A lift's gearmotor stands upside down over the robot's floor plate, with its pinion hanging below it. Design the stand that carries it.

Datum: the pinion's axis and the plate's upper face.
- Reducer: output face 58 up, pilot 50, four M6 threads on a 70 circle. With its motor it weighs 7 kg.
- Pinion: 124 over the teeth, from 26 to 46 up, with a hub and end screw down to 4. It meshes with a gear centred at x 41, y 192.
- Plate: four 6.6 holes at x ±96, y 0 and -30. Screws come from below, and the mesh is set in their play.
- A screw seat, 74 across and 8 high, is centred at x -94, y 79. Over it turns a screw gear, 84 across, from 26 to 46 up.
- A rib 20 high crosses at y 22 to 32, its weld starting at y 15.7.
- The reducer's limit is 110 N m, or 1.8 kN at the teeth.
- 300 a year.

The stand has to bridge a pinion 124 across and leave it open toward its gear. A hat of 6 mm S235 does that in one piece: laser-cut, bent four times, zinc-plated. The legs' inner faces are 136 apart, which gives the teeth 6 mm a side.

The feet are tapped M6, because the screws come from below and then need no nuts.

The top is 88 long, but legs and feet stop at y 13. Carried on to the full length they would run into the screw seat and the rib; as they are, they clear the rib's weld by 2.7 mm. The top passes over the rib.

The remaining legs are 57 wide. At 1.8 kN sideways each bends by about 24 N m at its ends, which is 24,000 / (57 x 6² / 6) = 70 MPa. The reducer is centred by a 50.4 hole, and its four screws pass through from below.

CAD program (build123d, mm):

```python
"""Motor mount. The pinion's axis is at x = y = 0; z = 0 is the ground, 38 below the plate's upper face."""

import math
from build123d import *

CLEARANCE, FLOOR_T = 30, 8
FLOOR = CLEARANCE + FLOOR_T
SERVO_750 = dict(size=80, length=152, pilot=70, pcd=90, bolt=6, shaft=19, out=35, speed=15)  # its encoder has a second socket this far to the side, for a speed monitor
LIFT_REDUCER = dict(servo=SERVO_750, size=80, adapter=28, stage=(80, 38), ratio=30, pilot=50, pcd=70, bolt=6, collar=(25, 12), shaft=20, seat=36, key=32)
MOUNT_T, MOUNT_TOP, MOUNT_HALF, MOUNT_FOOT, MOUNT_W, MOUNT_HOLES, MOUNT_RELIEF = 6, 96, 74, 106, 88, (96, (-30, 0)), 31
CLEAR = {3: 3.4, 4: 4.5, 5: 5.5, 6: 6.6, 8: 9, 10: 11}
BASE = (Align.CENTER, Align.CENTER, Align.MIN)
CUT = Mode.SUBTRACT
BOTH = (1, -1)


def polar(r, angle):
    return r * math.cos(math.radians(angle)), r * math.sin(math.radians(angle))


def ring(pcd, count, start=0):
    return [polar(pcd / 2, start + 360 * k / count) for k in range(count)]


def beside(points, gap):
    """The corners of a line that runs so far to the left of the line through points."""
    ways = [(Vector(b) - Vector(a)).normalized() for a, b in zip(points, points[1:])]
    return [Vector(p) + Vector(-(a + b).Y, (a + b).X) * (gap / (1 + a.dot(b))) for p, a, b in zip(points, [ways[0], *ways], [*ways, ways[-1]])]


def rounded(points, radius):
    """A face through points with its corners rounded; a third number is that corner's own radius."""
    face = Face(Wire.make_polygon([p[:2] for p in points]))
    for p in points:
        if r := p[2] if len(p) > 2 else radius:
            face = face.fillet_2d(r, [face.vertices().sort_by_distance((*p[:2], 0))[0]])
    return face if face.normal_at().Z > 0 else -face


def folded(points, t, radius):
    """The section of a bent strip, t thick about the line through points, with that inner radius."""
    ways = [(Vector(b) - Vector(a)).normalized() for a, b in zip(points, points[1:])]
    turns = [0, *[a.cross(b).Z for a, b in zip(ways, ways[1:])], 0]
    rows = [[(p.X, p.Y, turn and radius + t * (turn * side < 0)) for p, turn in zip(beside(points, side * t / 2), turns)] for side in BOTH]
    return rounded(rows[0] + rows[1][::-1], 0)


def holes(points, d):
    return [Face(Wire.make_circle(d / 2, Plane((*p, 0)))) for p in points]


t, g = MOUNT_T, LIFT_REDUCER
half = [(MOUNT_FOOT, FLOOR + t / 2), (MOUNT_HALF - t / 2, FLOOR + t / 2), (MOUNT_HALF - t / 2, MOUNT_TOP - t / 2)]
with BuildPart() as mount:
    with BuildSketch(Plane.XZ):
        add(folded(half + [(-x, z) for x, z in reversed(half)], t, t))
    extrude(amount=MOUNT_W / 2, both=True)
    for side in BOTH:  # legs and feet stand back from the screw gears and the front rib's weld
        with Locations((side * MOUNT_FOOT, MOUNT_W / 2, FLOOR)):
            Box(2 * (MOUNT_FOOT - MOUNT_HALF + 3 * t), 2 * MOUNT_RELIEF, 2 * MOUNT_TOP, mode=CUT)
    with BuildSketch(Plane.XY.offset(MOUNT_TOP)):
        Circle(g["pilot"] / 2 + 0.2)
        add(holes(ring(g["pcd"], 4, 45), CLEAR[g["bolt"]]))
    extrude(amount=-t, mode=CUT)
    with Locations(*[(s * MOUNT_HOLES[0], y, FLOOR) for s in BOTH for y in MOUNT_HOLES[1]]):
        Cylinder(6 / 2, t, align=BASE, mode=CUT)

result = mount.part
```
